An emergency stop station hangs behind each rear corner of a field robot's deck, where someone beside the deck can slap it. Design what holds it to the robot.

Datum: on the centre line of the cross tube's underside, 620 mm to the left or right of the tube's middle; y points rearward, z up.
- Cross tube: 25.4 mm square. Two M6 bolts come down through it at x = ±18, y = 0, with nuts below.
- Deck: its rear edge is at y = 27, its top at z = 37. The station must clear the edge.
- Station: 68 x 68 mm box, button top 83 mm above its foot, two M4 screws from below at (-24, -24) and (24, 24) from its middle. The button faces up and must stay below the deck's top, so that a crate slid off the deck can't strike it.
- Nothing may reach below z = -80, to spare the crop.
- A slap of 150 N on the button.
- 40 a year, outdoors.

One strip of 2.66 mm S235, laser-cut and folded twice, makes a flange under the tube, a drop and a shelf. That needs no welding and no special tool.

The shelf's top is at z = -58, which puts the button at z = 25, 12 mm below the deck's top. The underside is near z = -61, well clear of the limit. The box is centred at y = 66, so its front wall stands 5 mm behind the deck's edge.

The slap decides the width. At the bolts it makes 150 N x 66 mm = 9.9 N m. A 62 mm strip less two 6.6 mm holes has 57 mm³, so the stress is about 170 MPa, under the 235 of the steel. At the drop the lever is 46 mm and the stress about 95 MPa.

The bends have an inside radius of 2.5 mm, about the sheet's thickness. Powder coat keeps off the rust.

CAD program (OpenSCAD, mm):

```openscad
// Stop bracket.

$fn = 96;
eps = 0.01;

SHEET = 2.66;
CLEAR = [[3, 3.4], [4, 4.5], [5, 5.5], [6, 6.6], [8, 9]];
BRACKET_BOLT_X = 18;  // either side of the bracket's middle
STOP_BOX_SIZE = [68, 68, 53];
STOP_SCREWS = [[-24, -24], [24, 24]];
STOP_DROP = 58;  // from the rear cross tube's underside to the station's foot
STOP_Y = 66;
HANGER_W = 62;  // the strip's width
HANGER_BEND = 2.5;  // the inside radius of its bends
HANGER_FLANGE = [[-14, -SHEET / 2], [20, -SHEET / 2]];
STOP_LINE = concat(
    HANGER_FLANGE,
    [for (y = [20, STOP_Y + STOP_BOX_SIZE[1] / 2]) [y, -STOP_DROP - SHEET / 2]]
);
seat = [0, STOP_Y, -STOP_DROP];
d = 4;

function arc(centre, r, from, to, steps = $fn / 4) =
    [for (i = [0 : steps])
        let (a = from + (to - from) * i / steps)
        centre + r * [cos(a), sin(a)]];

// The strip's section: y across, z up
module strip_profile() {
    bend = HANGER_BEND + SHEET / 2;
    outer = HANGER_BEND + SHEET;
    upper = STOP_LINE[1] + [-bend, -bend];
    lower = STOP_LINE[2] + [bend, bend];
    half = [0, SHEET / 2];

    polygon(concat(
        [STOP_LINE[0] + half],
        arc(upper, outer, 90, 0),
        arc(lower, HANGER_BEND, 180, 270),
        [STOP_LINE[3] + half, STOP_LINE[3] - half],
        arc(lower, outer, 270, 180),
        arc(upper, HANGER_BEND, 0, 90),
        [STOP_LINE[0] - half]
    ));
}

// Drills down from the origin
module hole(diameter, depth) {
    translate([0, 0, -depth])
        cylinder(d = diameter, h = depth + eps);
}

module bracket() {
    difference() {
        rotate([90, 0, 90])
            linear_extrude(height = HANGER_W, center = true)
                strip_profile();

        for (x = [-BRACKET_BOLT_X, BRACKET_BOLT_X])
            translate([x, 0, 0])
                hole(lookup(6, CLEAR), 2 * SHEET);

        translate(seat)
            for (p = STOP_SCREWS)
                translate(p)
                    hole(lookup(d, CLEAR), 2 * SHEET);
    }
}

bracket();
```
